Our microscope lifts out thin slices with a needle on a 3 mm turning shaft. I need the long tube that carries this shaft from the drive outside into the vacuum chamber. It points at the sample 44° from upright.

Distances run along its axis from the sample. A slide outside holds the tube from 520 mm to its upper end at 610 mm. Nothing supports it below that. At 150 mm a slim nose takes over, and a shaft seal closes the upper end. Both carry the shaft's bearings and will be made to suit your tube. At 395 mm a steel bellows joins its outside with a leak-tight seam, so above that the tube itself parts air from vacuum.

The slide moves 5 mm each way in two crossed directions and feeds 25 mm towards the sample, and the tube must stay clear inside a fixed 27 mm bore. The needle's position matters to micrometres, so it must not tremble. Build rate: 60 a year.

The tube hangs free over 520 - 150 = 370 mm, so it should be as thick as its passage allows.

- **Outside:** 12 mm. In a 27 mm bore that leaves 7.5 mm all round. With both crossed slides at their ends the tube is √(5² + 5²) = 7.1 mm off centre, so 0.4 mm remains. A 14 mm tube would touch.
- **Bore:** 9 mm. It gives the end pieces room for bearings round the 3 mm shaft. It also saves weight where metal adds least stiffness: a hollow 12 mm tube vibrates at a higher pitch than a solid rod of the same size.
- **Sag:** tube and shaft together press with 0.0031 N/mm across the axis. This bends the lower end by 0.0031 x 370⁴/(8 x 193,000 x 696) = 0.05 mm, and the nose adds a little. The sag is steady, so the drives can correct it.
- **Material:** 316 drawn tube, sawn to 460 mm. It is clean in vacuum and welds to the bellows' collar and both end pieces. It is polished after welding.

CAD program (FreeCAD, mm):

```python
"""Probe sleeve."""

import FreeCAD as App
import Part
from FreeCAD import Vector

PROBE_TOP = 612
PROBE_SLEEVE = (12, 9)
PROBE_SLEEVE_END = 150

outer, inner = [d / 2 for d in PROBE_SLEEVE]
length = PROBE_TOP - 2 - PROBE_SLEEVE_END
base = Vector(0, 0, PROBE_SLEEVE_END)

sleeve = Part.makeCylinder(outer, length, base).cut(Part.makeCylinder(inner, length, base))

result = sleeve
Part.show(result)
```
